A shelf is needed inside an instrument cabinet, above its vacuum chamber, for 1.6 kg of mains and control gear. Points are (x from centre,y from the front panel's outer face); z counts from the deck's underside.

- Front: slides rearward-to-forward onto M4 studs that point inward from faces at x ±174.5, at y 13, z 13, with 0.5 mm washers between.
- Rear: panel face at y 363.1, M4 screws from outside at x ±158, z 13.
- Rail: M4 at (-95,255), (135,255). Two cable ducts: M4 at x ±105, y 178 and 332.
- Circuit board: M3 at x -95, -20, 55, y 55 and 145, held 10 mm up.
- Cables pass in 22 mm grommets at (-155,332), (155,332), (-155,100), (95,135), (120,80), and are tied along the underside.
- M4 earth studs: (-158,235), (158,222).
- A 4 mm hexagon key reaches a valve below at (0,326).
- Cooling air passes through. Metal parts must be earthed.
- Quantity: 150 a year.

The deck is a tray of 1.5 mm 5052, laser cut and folded. Bare aluminium makes earth contact under toothed washers without masking, and the sheet weighs about 0.6 kg where steel would weigh 1.7 kg.

Flanges stand up on all four sides: 22 mm at the sides and rear, 12 mm in front. They stiffen the floor and leave the underside free for cables. The width is 348 mm, which leaves just the washers' 0.5 mm at each side.

The side flanges have slots open to the front, so the equipped deck slides onto its studs and is then held by a nut on each and two screws behind. Clinch nuts and standoffs let all gear be screwed down from above.

Ten pairs of slots each leave a bridge 6 mm wide, round which a cable tie passes; no separate tie mounts are needed. Two fields of 40 x 4 mm slots let air through, twelve in front and eight at the rear right.

CAD program (CadQuery, mm):

```python
"""Deck."""

import math

import cadquery as cq

UP = (0, 0, 1)
FRONT = (0, -1, 0)
BACK = (0, 1, 0)
BOTH = (-1, 1)
CLEAR = {3: 3.4, 4: 4.5, 5: 5.5, 6: 6.6}
CLINCH = {3: (4.2, 6.3, 1.5), 4: (5.4, 7.9, 2), 5: (6.4, 8.7, 2)}  # hole, body, height
STANDOFF_D = {3: 4.2, 4: 7.1}
KF_WEB = 3.9
TOOTHED_T = 0.5
WIDTH = 356
DEPTH = 368
SHEET = 1.5  # also the inside radius of its bends
BEND = 2 * SHEET
LID_GAP, LID_PLAY = 0.2, 0.5  # at its ends, where the panels give, and at its sides, where they don't
HALF = WIDTH / 2 - SHEET - LID_PLAY  # over the panels' side flanges
REAR = DEPTH - 2 * (SHEET + LID_GAP)  # the rear panel's face
MIDDLE = REAR / 2
SIDE_FLANGE = 22
SIDE_SCREW_Y = 13
DECK_Z, DECK_SCREW_Z, DECK_SCREW_X, DECK_LIP = 280, 293, 158, 12
DECK_EARTHS = [(-158, 235), (158, 222)]
KEY_HOLE = 8  # in deck and duct, for the key that frees the isolation valve's plunger
SLOT, SLOT_PITCH = (40, 4), (50, 10)  # for cooling air
DECK_VENT_IN = ((-50, 35), 4, 3)
DECK_VENT_OUT = ((110, 296), 2, 4)
TUBE_L = 165
BACK_T = 12
BACK_Y = TUBE_L + BACK_T
STUB_L = {16: 32, 25: 60}
VALVE = 50
JOINT_Y = BACK_Y + STUB_L[25] + KF_WEB / 2
VALVE_Y = JOINT_Y + KF_WEB / 2 + STUB_L[25] + VALVE / 2
RAIL, RAIL_L = (20, 255), 270
DUCT_Y = (178, 332)
DUCT_L = 250
BOARD = (-20, 100)
BOARD_HOLES = [(x, y) for x in (-75, 0, 75) for y in (-45, 45)]
GROMMETS, GROMMET_HOLE = {"mains": (-155, DUCT_Y[1]), "generator": (155, DUCT_Y[1]), "signals": (-155, 100), "valves": (95, 135), "flows": (120, 80)}, 22
BRIDGE_W, BRIDGE_SLOT = 6, (7, 2.5)  # tie bridges, cut in the deck; all their cables run along y
BRIDGES = {"door switch": (85, 90), "fan": (55, 300), "gauge front": (-148, 150), "USB rear": (-85, 235),
           **{name: (x, 200) for name, x in (("gauge", -140), ("USB", -85), ("generator", -60), ("valves", 55), ("flow 1", 123), ("flow 2", 145))}}


def fold(corner, out, up, length, height, t=SHEET):
    """A square bend and its leg. corner: the middle of the sharp outer edge; out: from the web to that edge."""
    plane = cq.Plane(origin=corner, xDir=out, normal=cq.Vector(*out).cross(cq.Vector(*up)))
    c = math.sqrt(0.5)
    return (
        cq.Workplane(plane)
        .moveTo(-2 * t, 0)
        .threePointArc((-2 * t + 2 * t * c, 2 * t - 2 * t * c), (0, 2 * t))
        .lineTo(0, height)
        .lineTo(-t, height)
        .lineTo(-t, 2 * t)
        .threePointArc((-2 * t + t * c, 2 * t - t * c), (-2 * t, t))
        .close()
        .extrude(length / 2, both=True)
    )


RAIL_FEET = [(RAIL[0] + s * (RAIL_L / 2 - 20), RAIL[1]) for s in BOTH]
DUCT_FEET = [(s * (DUCT_L / 2 - 20), y) for y in DUCT_Y for s in BOTH]


def vent_slots(middle, columns, rows):
    return (
        cq.Workplane("XY", origin=(*middle, 0))
        .rarray(*SLOT_PITCH, columns, rows)
        .slot2D(*SLOT)
        .extrude(SHEET)
    )


inner = HALF - SHEET - TOOTHED_T
deck = (
    cq.Workplane("XY")
    .moveTo(0, SHEET + BEND)
    .box(2 * (inner - BEND), REAR - 2 * (SHEET + BEND), SHEET, centered=(True, False, False))
    .union(fold((0, SHEET, 0), FRONT, UP, 2 * (inner - SIDE_FLANGE), DECK_LIP))
    .union(fold((0, REAR - SHEET, 0), BACK, UP, 2 * (inner - 2 * BEND), SIDE_FLANGE))
)
for s in BOTH:
    deck = deck.union(fold((s * inner, MIDDLE, 0), (s, 0, 0), UP, REAR - 2 * (SHEET + BEND), SIDE_FLANGE))

for x in (-inner, inner - SHEET):  # slides onto the front panel's studs
    deck = deck.cut(
        cq.Workplane("YZ", origin=(x, 0, 0))
        .center(SIDE_SCREW_Y / 2, DECK_SCREW_Z - DECK_Z)
        .slot2D(SIDE_SCREW_Y + CLEAR[4], CLEAR[4])
        .extrude(SHEET)
    )
deck = deck.cut(
    cq.Workplane("XZ", origin=(0, REAR - SHEET, 0))
    .pushPoints([(s * DECK_SCREW_X, DECK_SCREW_Z - DECK_Z) for s in BOTH])
    .circle(CLINCH[4][0] / 2)
    .extrude(SHEET)
)

for d, points in (
    (CLINCH[4][0], RAIL_FEET + DUCT_FEET),
    (STANDOFF_D[3], [(BOARD[0] + x, BOARD[1] + y) for x, y in BOARD_HOLES]),
    (GROMMET_HOLE, list(GROMMETS.values())),
    (4, DECK_EARTHS),
    (KEY_HOLE, [(0, VALVE_Y)]),
):
    deck = deck.cut(cq.Workplane("XY").pushPoints(points).circle(d / 2).extrude(SHEET))

deck = deck.cut(
    cq.Workplane("XY")
    .pushPoints([(x + s * (BRIDGE_W + BRIDGE_SLOT[1]) / 2, y) for x, y in BRIDGES.values() for s in BOTH])
    .slot2D(*BRIDGE_SLOT, 90)
    .extrude(SHEET)
)
deck = deck.cut(vent_slots(*DECK_VENT_IN)).cut(vent_slots(*DECK_VENT_OUT))

result = deck
```
